The handle column of a walk-behind scanner stands on two upright plates and tilts on an axle between them; this is the right one. Take the axle as datum, with x rearward and z up the column.

The axle is 16 mm across and turns in a flanged bronze bush, 20 mm outside. The column's lower beam rests on the plate at z 140, with two M8 screws coming down at x −65 and −25, 14 mm past its underside. A latch block, x −37 to −8 and z 51.5 to 100, spans the gap to the other plate and must be held firmly. A 10 mm stop pin points inward, 44.3 mm in front of the axle and 7.8 mm below it.

Sideways there is 26 mm between a fixed cheek and a small wheel, bush flange included. Levering the machine up puts 560 N m into the column, shared by both plates. A latch pin in the block holds the column against this; it bears 41 mm above the axle. 80 a year; damp.

Above the latch block each plate bends in its own plane under 280 N m, so depth along x counts most. The upright part is 64 mm deep and 14 mm thick. Through the pocket and the latch block's screw hole the stress is about 45 MPa. It is highest at the block's dowel, 60 mm above the axle. Latch pin and axle push against each other with 560 / 0.041 = 13.7 kN, half of it on each plate; 6.83 kN × 60 mm is 410 N m at the dowel, and about 65 MPa. 6061-T6 yields at about 275 MPa, so it is enough.

That allows a pocket on the inner face, 30 × 82 mm and 10 mm deep, which saves 65 g and leaves a 4 mm web. It stops below the two M8 threads in the top edge.

The latch block is held by a countersunk M8 screw from outside and a 10 mm dowel, which takes shear that a screw alone would have to carry by friction. As drawn, this does not hold it firmly. The latch pin bears 19 mm below the dowel and turns the block about it, with 6.83 kN × 19 mm = 130 N m at each plate. Only the screw, 29 mm above the dowel, resists: that takes 4.5 kN, and a stainless M8 that clamps with about 15 kN holds 2 to 3 kN by friction. A second 10 mm dowel must take the screw's place, 89 mm above the axle, in a slot along z in the plate so that both dowels enter; the screw moves midway between them, and the block's holes change to match. The screw's head lies flush, clear of the small wheel. Lower down the plate widens round the 20 mm bush seat and the stop pin's blind hole. It is milled from both sides and anodised.

The model, in CadQuery:

```python
"""Right foot plate. The origin is not the axle, which lies at x 51, z 10; y runs outward, and the plate's inner face is at y 62.5."""

from math import cos, radians, sin
import cadquery as cq

PITCH = {3: 0.5, 4: 0.7, 5: 0.8, 6: 1, 8: 1.25, 10: 1.5, 12: 1.75}
TAP_DRILL = {3: 2.5, 4: 3.3, 5: 4.2, 6: 5, 8: 6.8, 10: 8.5, 12: 10.2}
CLEARANCE = {3: 3.4, 4: 4.5, 5: 5.5, 6: 6.6, 8: 9, 10: 11, 12: 13.5}
SUNK_HEAD = 2.24  # ISO 10642, in diameters
LEAD = 0.5  # lead-in chamfer
LEAN = 14
TILT_AT = (51, 10)
LOWER_YOKE_Z = (150, 190)
STOP_R = 45
STOP_ANGLE = 176
FOOT_PLATE_Y = (62.5, 76.5)
FOOT_PLATE_OUTLINE = [(-47, -31, 3), (77, -2, 18), (66, 27, 14), (38, 44, 10), (38, LOWER_YOKE_Z[0]), (-26, LOWER_YOKE_Z[0]), (-26, 36, 10), (-50, -19, 3)]
FOOT_PLATE_SEATS = [(-14, 0), (26, 0)]
LATCH_BLOCK_SEAT, LATCH_BLOCK_DOWEL = (24, 99), (24, 70)

STOP_AT = (
    TILT_AT[0] + STOP_R * cos(radians(STOP_ANGLE + LEAN)),
    TILT_AT[1] + STOP_R * sin(radians(STOP_ANGLE + LEAN)),
)

inner, outer = FOOT_PLATE_Y
middle = (inner + outer) / 2
inner_face = cq.Workplane("XZ", origin=(0, inner, 0))  # local x, y are x, z
outer_face = cq.Workplane("ZX", origin=(0, outer, 0))  # local x, y are z, x
top_face = cq.Workplane("XY", origin=(0, middle, LOWER_YOKE_Z[0]))

part = (
    cq.Workplane("XZ", origin=(0, inner, 0))
    .polyline([corner[:2] for corner in FOOT_PLATE_OUTLINE])
    .close()
    .extrude(inner - outer)
)
for x, z, *radius in FOOT_PLATE_OUTLINE:
    if radius:
        part = part.edges(cq.selectors.NearestToPointSelector((x, middle, z))).fillet(radius[0])

# Fitting holes with a lead-in
part = (
    part.copyWorkplane(outer_face)
    .pushPoints([(TILT_AT[1], TILT_AT[0])])
    .cskHole(20, 20 + 2 * LEAD, 90)
)
part = part.copyWorkplane(inner_face).pushPoints([STOP_AT]).cskHole(10, 10 + 2 * LEAD, 90, depth=10)
part = part.copyWorkplane(inner_face).pushPoints([LATCH_BLOCK_DOWEL]).cskHole(10, 10 + 2 * LEAD, 90, depth=11)

# Pocket in the inner face
pocket = (
    cq.Workplane("XZ", origin=(-4, inner, 83))
    .rect(30, 82)
    .extrude(-10)
    .edges("|Y")
    .fillet(6.5)
)
part = part.cut(pocket)

# Countersunk screw of the latch block
part = (
    part.copyWorkplane(outer_face)
    .pushPoints([(LATCH_BLOCK_SEAT[1], LATCH_BLOCK_SEAT[0])])
    .cskHole(CLEARANCE[8], SUNK_HEAD * 8, 90)
)

# Blind threads for screws that enter at 26 and end at 40: tapped two pitches further, drilled four
thread = 40 - 26 + 2 * PITCH[8]
part = (
    part.copyWorkplane(top_face)
    .pushPoints(FOOT_PLATE_SEATS)
    .cboreHole(TAP_DRILL[8], 8, thread, depth=thread + 2 * PITCH[8])
)

result = part
```
